On top of a toy robot's round head sits a row of three keys, and yours is the middle one. A small child should find it by touch.

Measure from the underside of the collar that guides it, upward positive. The hole is 11.8 mm across at the top and 12.1 mm at the collar's underside. Two opposite keyways, 1.6 mm wide and 2 mm deep, reach out to 15.8 mm across. The head's surface is a sphere of 50.3 mm radius whose top is at +10. Below, a switch plunger 3.5 mm across stands at -1.4. It moves 0.25 mm and needs 3.5 N. The neighbouring keys are 17 mm away.

The key goes in from below, must not fall out or turn, and must never hold the switch down, whatever the tolerances. It has to stand a 25 N push. We need 100,000 a year.

A push of 25 N must go straight to the switch, so a central stem, 2.2 mm across at its end, rests on the plunger. It sees 25 / 3.8 mm² = 7 MPa, which ABS carries easily.

The cap is 11.4 mm across near the top and clears the hole by about 0.2 mm. Its domed top follows the head but stands 1 mm proud, with a 0.5 mm edge radius, so a finger finds it. It is hollow, with walls of about 1.4 mm, because a solid plug would sink as it cools.

A flange 13.8 mm across and 1 mm thick stops it falling out. The flange lies 0.4 mm below the collar, so no build-up of tolerances presses the switch. Two keys 1.3 mm wide run in the keyways and stop it turning.

It is injection moulded. The parting line lies on the hidden flange, so the visible top has none.

The model, in build123d:

```python
"""Middle button."""

import math
from build123d import *

HEIGHT = 153
DRAFT = 0.7  # degrees, on posts, ribs and cores
BUTTON_PROUD = 1
HEAD_R = 50.3
HEAD_Z = HEIGHT - BUTTON_PROUD - HEAD_R
BUTTON_D = 11.4
BUTTON_HOLE = 11.8
COLLAR_Z = 142
FLANGE_T = 1
BUTTON_PLAY = 0.4  # over the flange, so that no tolerance holds a switch down
TACT_H = 5
BUTTON_BOARD_TOP = 135.6


def tan(a):
    return math.tan(math.radians(a))


UP = (Align.CENTER, Align.CENTER, Align.MIN)
CUT = Mode.SUBTRACT


def discs(places, d, z0, z1, mode=Mode.ADD):
    with Locations(*[(x, y, (z0 + z1) / 2) for x, y in places]):
        Cylinder(d / 2, abs(z1 - z0), mode=mode)


def posts(places, d, root, tip, mode=Mode.ADD):
    """Drafted round posts or cores, d across at the tip."""
    wide = d / 2 + abs(tip - root) * tan(DRAFT)
    with Locations(*[(x, y, (root + tip) / 2) for x, y in places]):
        Cone(*((wide, d / 2) if tip > root else (d / 2, wide)), abs(tip - root), mode=mode)


x = 0

stem = BUTTON_BOARD_TOP + TACT_H - COLLAR_Z
centre = (-x, 0, HEAD_Z - COLLAR_Z)
with BuildPart() as cap:
    posts([(0, 0)], BUTTON_D, -BUTTON_PLAY, HEIGHT - COLLAR_Z + 1)
    with Locations(centre):
        Sphere(HEAD_R + BUTTON_PROUD, rotation=(90, 90, 0), mode=Mode.INTERSECT)
    fillet(cap.faces().filter_by(GeomType.SPHERE).edges(), 0.5)
    discs([(0, 0)], BUTTON_HOLE + 2, -BUTTON_PLAY - FLANGE_T, -BUTTON_PLAY)
    with Locations((0, 0, -BUTTON_PLAY)):  # keys
        Box(1.3, BUTTON_HOLE + 1.6, 1.7, align=UP)
    with BuildPart(mode=CUT):
        posts([(0, 0)], BUTTON_D - 2.8, -BUTTON_PLAY - FLANGE_T, HEIGHT - COLLAR_Z)
        with Locations(centre):
            Sphere(HEAD_R + BUTTON_PROUD - 1.5, rotation=(90, 90, 0), mode=Mode.INTERSECT)
    posts([(0, 0)], 2.2, math.sqrt(HEAD_R**2 - x * x) + centre[2], stem)

result = cap.part
```
